The test stand has two parallel ground rails, tied together by two cross members. I need the piece that ends each cross member and sits on the rail.

Take the rail's top face and centreline as datum. The rail is strut channel, 41 wide and 41 high, open upward with a 22 mm mouth that accepts sliding M10 channel nuts. It lies 4 mm above the ground. The cross member is the same channel, square to the rail; its end stands 24 mm from the rail's centreline and its top is 3 mm above the rail's.

No module weight passes here, only half a cross member, about 7 N. The job is to keep the stand square when it is dragged or knocked. It stands outdoors. The same piece must suit left and right ends. 120 a year.

Squareness needs length along the rail, so I fold a U that straddles it for 210 mm. Inside it is 42 mm wide on a 41 mm rail: half a millimetre each side, which over 210 mm lets the joint turn by only about a quarter of a degree.

The sheet is 3 mm galvanised steel, laser-cut and bent twice. Its outside width of 48 mm puts the flank exactly where the cross member ends, and the two are welded there after the zinc is ground off. Zinc paint then makes good the bare steel, as the stand is outdoors. The flanks are 32 mm high overall and reach 29 mm down the rail, clear of the ground.

Two slots, 11 by 18 mm, lie 80 mm either side of the middle; one of them takes an M10 screw into a channel nut. The piece is symmetrical, so one version fits both ends.

CAD program (CadQuery, mm):

```python
"""Saddle. The end of a cross member, which straddles a ground rail; drawn on its back: z = 0 is its upper face, 3 above the rail's top, and +z points down in use; x runs along the rail."""

import cadquery as cq

CLEAR = {3: 3.4, 4: 4.5, 5: 5.5, 6: 6.6, 8: 9, 10: 11}
SADDLE_W = 48
SADDLE_L = 210
SADDLE_H = 32
SADDLE_T = 3
SADDLE_BOLT = 80


def trough(width, height, radius):
    """A block as long as the saddle, standing on z = 0, with its two long lower edges rounded."""
    return (
        cq.Workplane("XY")
        .box(SADDLE_L, width, height, centered=(True, True, False))
        .edges("|X and <Z")
        .fillet(radius)
    )


# the inside radius of the bends is one thickness
inside = trough(SADDLE_W - 2 * SADDLE_T, SADDLE_H - SADDLE_T, SADDLE_T).translate((0, 0, SADDLE_T))
slots = (
    cq.Workplane("XY")
    .pushPoints([(-SADDLE_BOLT, 0), (SADDLE_BOLT, 0)])
    .slot2D(18, CLEAR[10], 90)
    .extrude(SADDLE_T)
)
saddle = trough(SADDLE_W, SADDLE_H, 2 * SADDLE_T).cut(inside).cut(slots)

result = saddle
```
